- Frames the touchscreen and standby switch at the top front of a laboratory machine.
- Touchscreen: glass 125 × 88 × 1.9 mm with 5 mm corners, bonded in from the front. Its electronics, 111 × 74 mm, reach 9.9 mm behind the glass's face.
- Switch: a snap-in rocker with a flange of 21 × 15 mm and a body of 19 × 12.7 mm. Its catches hold behind a wall 2 to 3 mm thick; its tags end 17 mm behind the flange, and need room for leads.
- The cabinet's top cover has an opening 131 mm wide. The housing may stand above the cover.
- A flat plate closes the back, 14 mm behind the cabinet's front face.
- Pressed by gloved fingers, wiped with solvent.
- 150 a year, with little money for tooling.

At 150 a year and with little money for tools, I mill the housing from an aluminium block, first from the back and then from the front, and powder coat it.

It is 130 × 113 mm, to pass the 131 mm opening. The rocker's tags set the depth: 22 mm leaves 5 mm behind them for the leads. The glass lies in a recess 2 mm deep with 0.2 mm of play all round, on a ledge about 6 mm wide that takes the bond. The window inside it clears the electronics by 1 mm a side.

The front wall is 4 mm thick. That is too much for the rocker's catches, so a relief behind the switch thins it to 2.5 mm. The pocket also bulges downward there to clear the switch's opening.

The side walls are 5 mm. The pocket's 10 mm corner radii leave metal for four M3 threads, which hold the back plate; 3 mm corners would cut into them.

CAD program (CadQuery, mm):

```python
"""Screen housing."""

import math
import cadquery as cq

SCREEN_W = 130
SCREEN_H = 113
SCREEN_R = 7
SCREEN_FRONT, SCREEN_BACK, SCREEN_FACE = 8, -14, 4
DISPLAY_W, DISPLAY_H, DISPLAY_UP = 125, 88, 10
ROCKER_DOWN = 46.5
ROCKER_WALL, ROCKER_RELIEF_W = 2.5, 30  # a snap-in rocker 21 x 15 latches behind a wall of 2 to 3
SCREEN_SCREWS = [(x, y) for x in (-59, 59) for y in (-50.5, 50.5)]
PITCH = {3: 0.5, 4: 0.7, 5: 0.8, 6: 1, 8: 1}


def tapped(size, depth, tip=118):
    """Threads at their major diameter; the tap drill of a blind one goes two pitches further."""
    r, drill_r = size / 2, (size - PITCH[size]) / 2
    drilled = depth + 2 * PITCH[size]
    point = drilled + drill_r / math.tan(math.radians(tip / 2))
    return (
        cq.Workplane("XZ")
        .polyline([(0, 0), (r, 0), (r, depth), (drill_r, depth), (drill_r, drilled), (0, point)])
        .close()
        .revolve(360, (0, 0, 0), (0, 1, 0))
    )


def rounded(width, height, radius, bottom, top, up=0):
    """A block with rounded upright edges, from bottom to top."""
    return (
        cq.Workplane("XY", origin=(0, up, bottom))
        .rect(width, height)
        .extrude(top - bottom)
        .edges("|Z")
        .fillet(radius)
    )


def display(inset, radius, depth):
    return rounded(DISPLAY_W - 2 * inset, DISPLAY_H - 2 * inset, radius, SCREEN_FRONT - depth, SCREEN_FRONT, DISPLAY_UP)


room = SCREEN_FRONT - SCREEN_FACE - SCREEN_BACK
x, y, bay = SCREEN_W / 2 - 5, SCREEN_H / 2 - 5, SCREEN_H / 2 - 2.5
inside = SCREEN_FRONT - SCREEN_FACE

cavity = (
    cq.Workplane("XY", origin=(0, 0, SCREEN_BACK))
    .polyline([(-x, -y), (-26, -y), (-18, -bay), (18, -bay), (26, -y), (x, -y), (x, y), (-x, y)])
    .close()
    .extrude(room)
    .edges("|Z")
    .fillet(10)
)
rocker = rounded(19.8, 13.5, 1.3, inside, SCREEN_FRONT, -ROCKER_DOWN)
relief = rounded(ROCKER_RELIEF_W, 2 * (bay - ROCKER_DOWN), 4.5, inside, SCREEN_FRONT - ROCKER_WALL, -ROCKER_DOWN)

part = (
    rounded(SCREEN_W, SCREEN_H, SCREEN_R, SCREEN_BACK, SCREEN_FRONT)
    .cut(cavity)
    .cut(display(-0.2, 5.2, 2))
    .cut(display(6, 5, SCREEN_FACE))
    .cut(rocker)
    .cut(relief)
)

screw = tapped(3, 7)
for sx, sy in SCREEN_SCREWS:
    part = part.cut(screw.translate((sx, sy, SCREEN_BACK)))

result = part
```
